This is the turning root of a prosthetic thumb. Datum: its centre, z along its axis.

It turns ±20° on a 7.96 mm post that runs from z 1.3 to 8.2, and slides down 1.3 mm to unlock. A 9.6 mm washer on the post's end retains it. A spring, 13 mm outside and 10.8 mm inside, stands at z 1.3 and needs 5.7 mm when locked.

Round the post, two opposed rims (radius 8–9.1, z −0.3 to 1) each have three gates, 20° apart: 60° wedges widening outward from 1.6 mm round ends at radius 8.02. On both other sides, ears 10.9 mm wide reach 9 mm out.

The thumb's track sits on a 12 mm radius, held by M2 pairs 134° apart, 53° behind the crown and 81° in front of it: 5.4 mm spacing behind, 4.4 mm in front. It must refit 14° and 28° further back. Its 1.5 mm link dips 0.5 mm inside that radius at full flexion, about 52° in front of the crown, or 38° and 24° with the track 14° and 28° back. With the track 28° back (pre-extended), the link's eye also dips 0.5 mm inside it, about 25° behind the crown.

Loads: 8 N m twist, 11.3 N m bending. Sweat, grease. 300 a year.

The track's seat makes the outside a sphere of 12 mm radius. With 10 mm inside, that leaves a 2 mm wall at the skirt. The round form is turned from 420 stainless, then windows, dogs and slots are milled. After hardening to 48 HRC the 8 mm bore is ground.

A 10.2 mm hub round the bore guides the spring. It ends at z 2.6, so it meets the base after exactly 1.3 mm of stroke. A 9.9 mm opening in the crown takes the washer.

Two dogs lock the turn. Each carries 8,000 / (2 × 8.6) = 465 N, so they are wedges, thickest at the root and filleted there. Space above each dog lets the rim pass when the dome is down.

The side windows are 16.7 mm wide, so they meet the ears 1.3° past the outer locks. Three pairs of M2 holes in front and three behind, 14° apart, give the three track positions. A 1.7 mm slot clears the link.

The model, in CadQuery:

```python
"""Dome."""

import cadquery as cq
from math import cos, radians, sin, sqrt

CAR_TOP = 1.3
POST_D = 8
POST_TOP = 8.2
POST_FILLET = 0.3
GATE_W = 1.6
RIM_FOOT, GATE_FLARE, DOG_FILLET = 8, 30, 0.8  # gates and dogs are round-nosed wedges, so that the dogs and the rim's teeth are thickest at their roots
DOG_PLAY, DOG_Z, DOG_WAY, DOG_CUTTER_R = 0.05, (-0.4, 0.7), (6.1, 2.5), 3.5  # the way for the rim above a dog: its T-slot cutter's y, its top and its radius
DOME_R, DOME_INNER, DOME_SKIRT, DOME_WINDOW_HALF, DOME_WINDOW_TOP, DOME_WINDOW_FROM = 12, 10, -1.5, 8.35, 5.3, 4.8
DOME_STROKE, DOME_LOCK, DOME_CEILING, HUB_D, SPRING_ROOM, CROWN_D = 1.3, 20, 7, 10.2, 2.55, 9.9
MOUNT_ROWS, MOUNT_X = (53, 67, 81), 2.7  # three mounting positions on each side of the dome
FRONT_X = 2.2  # the holes on the palm side lie closer together
NOTCH_ANGLE, NOTCH_FLOOR = 38, 10.75  # the link and its barb dip into the dome at full flexion
EYE_NOTCH = (-12, -9, 4)  # a step behind the crown takes the link's eye in the pre-extended mounting: two y and floor, leaning like that notch
LINK_SLOT = 1.7


def polar(r, angle):
    return r * sin(radians(angle)), r * cos(radians(angle))


def step(point, length, angle):
    return point[0] + polar(length, angle)[0], point[1] + polar(length, angle)[1]


GATE_FLOOR = RIM_FOOT + 0.02


def sector(inner, outer, start, end):
    """Part of a ring, between two angles from the sketch's y toward its x."""
    middle = (start + end) / 2
    return (
        cq.Workplane("XY")
        .moveTo(*polar(inner, start))
        .threePointArc(polar(inner, middle), polar(inner, end))
        .lineTo(*polar(outer, end))
        .threePointArc(polar(outer, middle), polar(outer, start))
        .close()
    )


def block(x0, x1, y0, y1, z0, z1):
    return cq.Workplane("XY", origin=(x0, y0, z0)).box(x1 - x0, y1 - y0, z1 - z0, centered=False)


def turned(*profile):
    """A solid of revolution about z, from corners (r, z)."""
    return cq.Workplane("XZ").polyline(profile).close().revolve(360, (0, 0, 0), (0, 1, 0))


def wedge(nose, tip):
    """A wedge that widens outward along y from tip; nose is the diameter of its round end."""
    near = step((0, tip + nose / 2), nose / 2, 90 + GATE_FLARE)
    far = step(near, 3, GATE_FLARE)
    return (
        cq.Workplane("XY")
        .moveTo(-near[0], near[1])
        .threePointArc((0, tip), near)
        .lineTo(*far)
        .lineTo(-far[0], far[1])
        .close()
    )


hub_bottom = CAR_TOP + DOME_STROKE
room = (
    cq.Workplane("XY")
    .sphere(DOME_INNER)
    .union(cq.Workplane("XY").circle(DOME_INNER).extrude(-5))
    .union(cq.Workplane("XY").circle(HUB_D / 2 + SPRING_ROOM).extrude(DOME_CEILING))
    .intersect(block(-15, 15, -15, 15, -4, DOME_CEILING))
)

# it locks in a gate, and its tip runs on the rim's foot as a second bearing; a rib stays above the rim's way
dog_height = DOME_CEILING - DOG_Z[0]
dog = (
    wedge(GATE_W - DOG_PLAY, GATE_FLOOR + DOG_PLAY)
    .extrude(dog_height)
    .union(sector(DOME_INNER + 0.02, DOME_R, -DOME_LOCK, DOME_LOCK).extrude(dog_height))
    .edges("|Z")
    .edges(cq.selectors.BoxSelector((-2, DOME_INNER - 0.3, -1), (2, DOME_INNER + 0.1, dog_height + 1)))
    .fillet(DOG_FILLET)
    .translate((0, 0, DOG_Z[0]))
    .intersect(cq.Workplane("XY").sphere(DOME_R - 1))
    .cut(cq.Workplane("XY", origin=(0, DOG_WAY[0], DOG_Z[1])).circle(DOG_CUTTER_R).extrude(DOG_WAY[1] - DOG_Z[1]))
)

corner = sqrt(DOME_R**2 - DOME_WINDOW_HALF**2)
skirt = (
    block(-corner - 0.2, corner + 0.2, -15, 15, DOME_SKIRT, 20)
    .edges("|Y")
    .fillet(3)
    .union(block(-15, 15, -15, 15, 2, 20))
)
dome = cq.Workplane("XY").sphere(DOME_R).intersect(skirt).cut(room)
for x0, x1 in ((DOME_WINDOW_FROM, 15), (-15, -DOME_WINDOW_FROM)):
    window = block(x0, x1, -DOME_WINDOW_HALF, DOME_WINDOW_HALF, -9, DOME_WINDOW_TOP)
    dome = dome.cut(window.edges("|X").fillet(1.6))
dome = dome.union(dog).union(dog.rotate((0, 0, 0), (0, 0, 1), 180))

journal, mouth = POST_D / 2, POST_D / 2 + POST_FILLET
dome = dome.union(
    cq.Workplane("XY", origin=(0, 0, hub_bottom)).circle(HUB_D / 2).extrude(DOME_CEILING - hub_bottom)
).cut(
    turned((0, hub_bottom), (mouth, hub_bottom), (journal, hub_bottom + POST_FILLET), (journal, POST_TOP), (CROWN_D / 2, POST_TOP), (CROWN_D / 2, 13), (0, 13))
)

for notch in (
    block(-LINK_SLOT / 2, LINK_SLOT / 2, -5, 9, NOTCH_FLOOR, 13),
    block(-LINK_SLOT / 2, LINK_SLOT / 2, *EYE_NOTCH, 13),
):
    dome = dome.cut(notch.rotate((0, 0, 0), (1, 0, 0), -NOTCH_ANGLE))

for side, x in ((1, MOUNT_X), (-1, FRONT_X)):
    holes = (
        cq.Workplane("XY", origin=(0, 0, sqrt(DOME_R**2 - x**2) - 5.8 / 2))
        .pushPoints([(x, 0), (-x, 0)])
        .circle(2 / 2)  # M2
        .extrude(5.8)
    )
    for row in MOUNT_ROWS:
        dome = dome.cut(holes.rotate((0, 0, 0), (1, 0, 0), side * row))

result = dome
```
